Six ring magnets sit on a fixed post with like poles facing, so they push each other apart. Your part holds them down.

The post has an M16 x 1 thread that ends 3 mm above the top magnet. The magnets are 23 mm outside and 16 mm in the bore. Around them a ring with a 24 mm bore spins at 60,000 rpm and can swing 0.25 mm sideways in a knock. A fixed sleeve closes the space 3.85 mm above the top magnet. The part must not disturb the magnetic field, and it has to be clean for high vacuum at up to 100 °C. It is fitted once, from above, before the post goes into the pump. We need 2,000 a year.

There is less than 4 mm of height, so this is a flat nut, 3 mm thick, which leaves 0.85 mm under the sleeve. Three turns of M16 x 1 have a shear area of about π x 16 x 3 x 0.5 = 75 mm². That is ample even in aluminium, so 6061-T6 serves; it is non-magnetic and turns quickly from bar.

The outside is 23 mm, the same as the magnets. It covers their whole face and keeps 0.5 mm from the spinning ring, twice the swing in a knock.

Spanner flats would need height or width that is not there. One slot, 1.6 mm wide and 1 mm deep, runs across the top face instead and takes a forked driver that straddles the post. The magnets' own push keeps the thread loaded.

The part in FreeCAD (millimetres):

```python
"""Ring nut."""

import FreeCAD as App
import Part
from FreeCAD import Vector

POST_THREAD = (16, 1)
NUT_D, NUT_H, SLOT_W, SLOT_DEPTH = 23, 3, 1.6, 1


def make_ring(bore, outside, height):
    ring = Part.makeCylinder(outside / 2, height)
    return ring.cut(Part.makeCylinder(bore / 2, height + 2, Vector(0, 0, -1)))


thread = POST_THREAD

nut = make_ring(thread[0], NUT_D, NUT_H)
slot = Part.makeBox(SLOT_W, 2 * NUT_D, 2 * SLOT_DEPTH,
                    Vector(-SLOT_W / 2, -NUT_D, NUT_H - SLOT_DEPTH))
nut = nut.cut(slot)

result = nut
Part.show(result)
```
